A meter hangs on a 35 mm rail by fixed hooks below and by this moving catch above. Sizes in mm; y up from the rail's middle, x from the meter's middle, z forward from its back.

- Rail's upper lip: edge at y 17.35 to 17.65, rear face at z 4. The catch snaps over it when the meter is pressed home and frees it after a 2 mm lift.
- Channel in the base: 14.8 wide, z 1.1 to 3.9, guiding at y 18.3 to 23 and 40.1 to 43.3.
- Stops in the base: faces at y 25, from x ±3 outward; a ledge with its top at y 30, x ±1.5, in front of z 3.9.
- Fixed posts, 2.4 in diameter, at x ±23, y 36.9, to push back against. Free depth there: z 0 to 5.
- The body ends at y 45; a small screwdriver must get hold above it, with 30 N at most.
- 100,000 a year, -20 to +50 °C.

Acetal slides well and springs back, so one moulding can be catch, guide and spring. A separate steel spring would be one more part to fit.

The plate is 14.4 mm wide and 2.6 mm thick. Its nose reaches y 16.05, 1.3 to 1.6 mm behind the lip, and a 2 mm lift takes it clear. A ramp on the rear rides over the lip; the front stays flat, so a forward pull can't lift the catch.

Two arms reach out to the posts, which hold them bent by 0.8 mm at rest. They taper from 2.1 mm to 1 mm, which spreads the bending. I estimate 12.4 N for both at full lift, to be tested. The arms measure 4.4 mm in z but the spine only 2.6 mm, so with sharp corners each root would then see 6.2 × 21 / (2.6 × 2.1² / 6) = 68 MPa where it joins. Acetal yields at 60 to 70 MPa: such arms could take a set or crack. So each arm has a 1 mm radius above and below where it meets the spine. The joint is 4 mm deep and sees 6.2 × 21 / (2.6 × 4² / 6) = 19 MPa; the arm just beyond the radii sees 6.2 × 20 / (4.4 × 2.04² / 6) = 41 MPa. The radii stiffen the arms by only about 2%, so the estimate of their force stands.

The plate's shoulders meet the stops at y 25. A ramped tooth snaps past the ledge at y 30 and keeps the slider in. The loop, with an 8 x 3.4 mm opening, stands 2.4 mm above the body for the screwdriver.

CAD program (CadQuery, mm):

```python
"""Rail slider. x and y are the meter's; z 0 is the middle of the plate's thickness, 2.5 mm forward from the meter's back."""

import cadquery as cq

DRAFT = 0.5
PLAY = 0.2
RECESS = 35.3
REACH = 1.6
SLIDER_W = 14.4
SLIDER_T = 2.6
SLIDER_TOP = 47.4
LOOP_W, LOOP_H, LOOP_BAR = 8, 3.4, 1.2
CATCH_TOP = 23
LOOP_FOOT = 38.5
SPINE_W = 4
TOOTH_Y = 30
ARM_Y, ARM_END, ARM_ROOT, ARM_TIP, ARM_H = 36.5, 24, 2.1, 1, 4.4  # spring arms
ROOT_R = 1  # radii where the arms meet the spine
FROM_EDGE = (True, False, True)

tip, face = RECESS / 2 - REACH, SLIDER_T / 2

# catch, spine and tool loop
catch = cq.Workplane("XY", origin=(0, tip, 0)).box(SLIDER_W, CATCH_TOP - tip, SLIDER_T, centered=FROM_EDGE)
spine = cq.Workplane("XY", origin=(0, CATCH_TOP, 0)).box(
    SPINE_W, LOOP_FOOT - CATCH_TOP, SLIDER_T, centered=FROM_EDGE
)
loop = (
    cq.Workplane("XY", origin=(0, LOOP_FOOT, 0))
    .box(SLIDER_W, SLIDER_TOP - LOOP_FOOT, SLIDER_T, centered=FROM_EDGE)
    .edges("|Z")
    .fillet(0.3)
)
window = (
    cq.Workplane("XY", origin=(0, SLIDER_TOP - LOOP_BAR - LOOP_H / 2, 0))
    .box(LOOP_W, LOOP_H, SLIDER_T)
    .edges("|Z")
    .fillet(0.3)
)

# ramp that rides over the rail's lip
ramp = (
    cq.Workplane("YZ")
    .polyline([(tip, -face), (tip + REACH, -face), (tip, face - 0.5)])
    .close()
    .extrude(SLIDER_W, both=True)
)

# tooth that keeps the slider in the base
tooth = (
    cq.Workplane("YZ")
    .polyline([(TOOTH_Y, face), (TOOTH_Y + 2.5, face), (TOOTH_Y + 0.6, face + 0.6), (TOOTH_Y, face + 0.6)])
    .close()
    .extrude(1.5, both=True)
)

# tapered spring arms
root = SPINE_W / 2 - PLAY
arm = (
    cq.Workplane("XY")
    .polyline([(root, ARM_Y - ARM_ROOT), (ARM_END, ARM_Y - ARM_TIP), (ARM_END, ARM_Y), (root, ARM_Y)])
    .close()
    .extrude(ARM_H / 2, both=True, taper=DRAFT)
)

# radii at the arms' roots, on a core that lies just inside the arms' sloping faces
low, high = ARM_Y - ARM_ROOT + 0.1, ARM_Y - 0.03
core = cq.Workplane("XY", origin=(0, low, 0)).box(
    SPINE_W + 2 * ROOT_R + PLAY, high - low, SLIDER_T, centered=FROM_EDGE
)
inner_corners = cq.selectors.BoxSelector(
    (-SPINE_W / 2 - PLAY, low - PLAY, -PLAY), (SPINE_W / 2 + PLAY, high + PLAY, PLAY)
)
spine = spine.union(core).edges(inner_corners).fillet(ROOT_R)

result = (
    catch.union(spine)
    .union(loop)
    .cut(window)
    .cut(ramp)
    .union(tooth)
    .union(arm)
    .union(arm.mirror("YZ"))
)
```
